- Drives a GT2 belt of 2 mm pitch, 6 mm wide, from a small gearmotor.
- One turn must move 30 mm of belt.
- Shaft: ground steel, 4 mm in diameter, 7.9 mm long from a 5 mm shoulder to its end. The belt's centre runs 3.95 mm from the shoulder.
- Two steel guide flanges, 11.6 mm outside, 6.5 mm bore and 0.4 mm thick, keep the belt on; they must be held at the ends of the teeth.
- Torque: 0.18 N·m rated, 0.7 N·m in a knock, both ways without slip.
- Speed 312 rpm, indoors, dry.
- 3,000 a year.

30 mm at 2 mm pitch is 15 teeth, 9.04 mm across the tips. Cutting them piece by piece makes little sense when toothed aluminium bar can be drawn, so I saw blanks from it and turn only the ends and bore, true to the teeth. The grooves have round floors and the tips are rounded 0.15 mm for the belt's sake.

The toothed part is 6.5 mm long, 0.5 more than the belt. At each end a 6.4 mm neck takes a guide flange, and its rim is staked out into a 7 mm lip, 0.3 mm thick, that holds the flange against the teeth. With both lips the pulley is 7.9 mm long and covers the whole seat.

The bore is 3.97 mm, a 0.03 mm press on the shaft. Over 7.4 mm of grip the knock needs only about 31 MPa of contact pressure, so no key or set screw is wanted. From bore to groove floor there is still 1.8 mm of metal.

The model, in CadQuery:

```python
"""Pulley, along z from the end of the teeth nearer the shaft's shoulder, which lies at z = -0.7.

Before staking, each neck runs on straight by the volume of its lip.
"""

import math
import cadquery as cq

EDGE = 0.2  # broken edge
TIGHT = 0.03
PULLEY_SEAT_D = 4
PULLEY_TEETH, BELT_PITCH, BELT_CORD_UP, PULLEY_FACE = 15, 2, 0.254, 6.5
PULLEY_D = round(PULLEY_TEETH * BELT_PITCH / math.pi - 2 * BELT_CORD_UP, 2)
GROOVE_DEPTH, GROOVE_R, GROOVE_FLANK, TOOTH_TIP_R = 0.76, 0.62, 15, 0.15  # 2GT form, for the belt's round tooth of R 0.555
GUIDE_BORE = 6.5
GUIDE_T = 0.4
PULLEY_NECK_D, LIP_D, LIP_T = GUIDE_BORE - 0.1, 7, 0.3  # staked lip


def pulley_stock():
    """Drawn pulley stock: round floors, leaning flanks and round tips."""
    across = GROOVE_R * math.cos(math.radians(GROOVE_FLANK))
    along = GROOVE_R * math.sin(math.radians(GROOVE_FLANK))
    floor_x = GROOVE_R - GROOVE_DEPTH - along
    groove = (
        cq.Workplane("XY")
        .moveTo(floor_x, across)
        .threePointArc((-GROOVE_DEPTH, 0), (floor_x, -across))
        .lineTo(floor_x + across, -across - along)
        .lineTo(floor_x + across, across + along)
        .close()
        .extrude(PULLEY_FACE)
        .val()
    )
    grooves = (
        cq.Workplane("XY")
        .polarArray(PULLEY_D / 2, 0, 360, PULLEY_TEETH)
        .eachpoint(lambda loc: groove.moved(loc))
    )
    return (
        cq.Workplane("XY")
        .circle(PULLEY_D / 2)
        .extrude(PULLEY_FACE)
        .cut(grooves)
        .edges("|Z")
        .filter(lambda e: math.hypot(e.Center().x, e.Center().y) > PULLEY_D / 2 - TOOTH_TIP_R)
        .fillet(TOOTH_TIP_R)
    )


staked = True

bore = PULLEY_SEAT_D - TIGHT
lip_d = LIP_D if staked else PULLEY_NECK_D
lip_t = LIP_T * (LIP_D**2 - bore**2) / (lip_d**2 - bore**2)

pulley = pulley_stock()
for end in (">Z", "<Z"):
    pulley = (
        pulley.faces(end)
        .workplane(origin=(0, 0, 0))
        .circle(PULLEY_NECK_D / 2)
        .extrude(GUIDE_T)
        .faces(end)
        .workplane(origin=(0, 0, 0))
        .circle(lip_d / 2)
        .extrude(lip_t)
    )
pulley = pulley.faces(">Z").workplane(origin=(0, 0, 0)).hole(bore)
mouths = pulley.faces("<Z or >Z").edges(cq.selectors.RadiusNthSelector(0))

result = mouths.chamfer(EDGE)
```
